- Closes the rear of a sensor slot that runs round the front half of a robot's skirt, and sets the skirt's height on the chassis while it is bonded in place.
- Datum: ground, and the upright seam plane between the front and rear shells.
- Chassis deck: top at 167 mm, 370 mm wide at the seam.
- Slot floor at 178 mm and slot roof at 222 to 228 mm both end at the seam plane, ahead of this part.
- Rear shell's inside at the seam: about 252 mm half width at 167 mm height, 241 mm at 228 mm, nearly straight between.
- Load: the skirt's weight, about 70 N.
- Seen through the slot; splashes and wiping.
- Yearly need: 150.

The part closes a flat opening, so it is a flat trapezoid routed from 4 mm ABS sheet, the same plastic as the shells it is bonded to, and painted with them.

It reaches further down than the slot needs. The slot's floor is at 178 mm, but the wall goes on to 167 mm and stands on the deck. That foot sets the skirt's height with no jig. Seventy newtons over 370 x 4 mm are 0.05 MPa, so the sheet's thickness is ample.

At the top it ends at 228 mm, flush with the roof, which gives the roof's whole 6 mm edge a face to bond to. The slanted ends follow the rear shell with 0.1 mm for adhesive at the seam, but the shell's draft of 1.5 degrees takes up 4 x tan 1.5° = 0.1 mm over the sheet's thickness, so that none is left at the wall's back. The square ends must therefore be filed to the same 1.5 degrees before bonding, 0.1 mm off at the back and nothing at the front. The wall lies just behind the seam plane, so floor and roof both butt against its front.

CAD program (CadQuery, mm):

```python
"""Slot wall."""

import cadquery as cq

SKIRT_WALL = 4
SEAM_Y = 5  # between front and back halves
SLOT_Z = (178, 222)  # floor and roof of the scanner slot
SLOT_WALL_Z = 167  # the wall stands on the chassis deck, and so sets the skirt's height
ROOF_T = 6
ROOF_TOP = SLOT_Z[1] + ROOF_T
FROM_FRONT = "XZ"  # sketches on it are drawn in x and z, and extrude toward the front

low, high = 252.029, 240.483  # half widths inside the skirt at the wall's foot and top

wall = (
    cq.Workplane(FROM_FRONT)
    .workplane(offset=-SEAM_Y)
    .polyline([(-low, SLOT_WALL_Z), (low, SLOT_WALL_Z), (high, ROOF_TOP), (-high, ROOF_TOP)])
    .close()
    .extrude(-SKIRT_WALL)
)

result = wall
```
